This link joins the crank of a gripper jaw to a fork driven by an air cylinder. Together they form a toggle that locks the jaw shut.

- Centre distance of the two pins: 37.77 mm.
- Both pins are ground to 7.96 mm. They run in bought PTFE-lined bushes, 8 x 10 x 8 mm, which need H7 seats.
- Crank and fork each have a slot 8.2 mm wide for the link. The crank's slot ends 9 mm behind its pin's centre, the fork's 8.5 mm behind its own, and the link turns in there.
- With the jaw shut, a screw post of the housing stands 7.6 mm from the crank pin's centre.
- If the jaw is blocked one degree from shut, the cylinder puts 7.0 kN of compression in the link when closing, and 6.3 kN of tension when opening.
- It works inside a greased housing, at up to 600 cycles an hour.
- Quantity: 200 a year.

Tension decides this part, since it must pass the narrow sides of an eye. With an outer radius of 7 mm round a 10 mm seat, two sides of 2 x 8 mm remain: 6,300 / 32 = 197 MPa. Heat-treated 42CrMo4 carries that with a good reserve, and needs no hardening afterwards because the bushes take the wear.

In compression the pin pushes on the full shank, 14 x 8 mm, with 7,000 / 112 = 63 MPa.

The 7 mm radius also leaves 2 mm to the end of the crank's slot, 1.5 mm to the end of the fork's, and 0.6 mm to the housing's screw post, so the eyes can't grow. The link is 8 mm thick, as long as its bushes, with 0.1 mm of play on either side. Wrapped bushes are sold to ±0.25 mm in length, and a long one would jam in the slot, so after pressing I dress them flush with the link's faces.

I mill the outline from flat bar as a plain slot shape. Both eyes are reamed in one holding, because their distance decides where the toggle locks. A 0.5 mm lead-in starts each bush.

The model, in CadQuery:

```python
"""Link."""

import math
import cadquery as cq

LEAD = 0.5                          # lead-in chamfers
ROD_V = 27.5
CRANK, CRANK_DROP = 31.5, 19        # closed, the crank points away from the cylinder and so many degrees down
LOCK_ANGLE = 1.5                    # the stop lies so far past dead centre; the link's length is worked out as far short of it


def crank_eye(opening):
    turn = math.radians(opening - CRANK_DROP)
    return -CRANK * math.cos(turn), CRANK * math.sin(turn)


EYE = crank_eye(0)
LINK = (ROD_V - EYE[1]) / math.cos(math.radians(LOCK_ANGLE))
LINK_R = 7
LINK_T = 8
BUSH_D = 10                         # H7 seat of a wrapped bush; pressed in, its bore closes to 8 mm, and the pins are ground 0.04 mm under that

LINK_EYES = [(0, 0), (LINK, 0)]

link = (
    cq.Workplane("XY")
    .center(LINK / 2, 0)
    .slot2D(LINK + 2 * LINK_R, 2 * LINK_R)
    .extrude(LINK_T / 2, both=True)
    .faces(">Z")
    .workplane(origin=(0, 0, 0))
    .pushPoints(LINK_EYES)
    .cskHole(BUSH_D, BUSH_D + 2 * LEAD, 90)
)

result = link
```
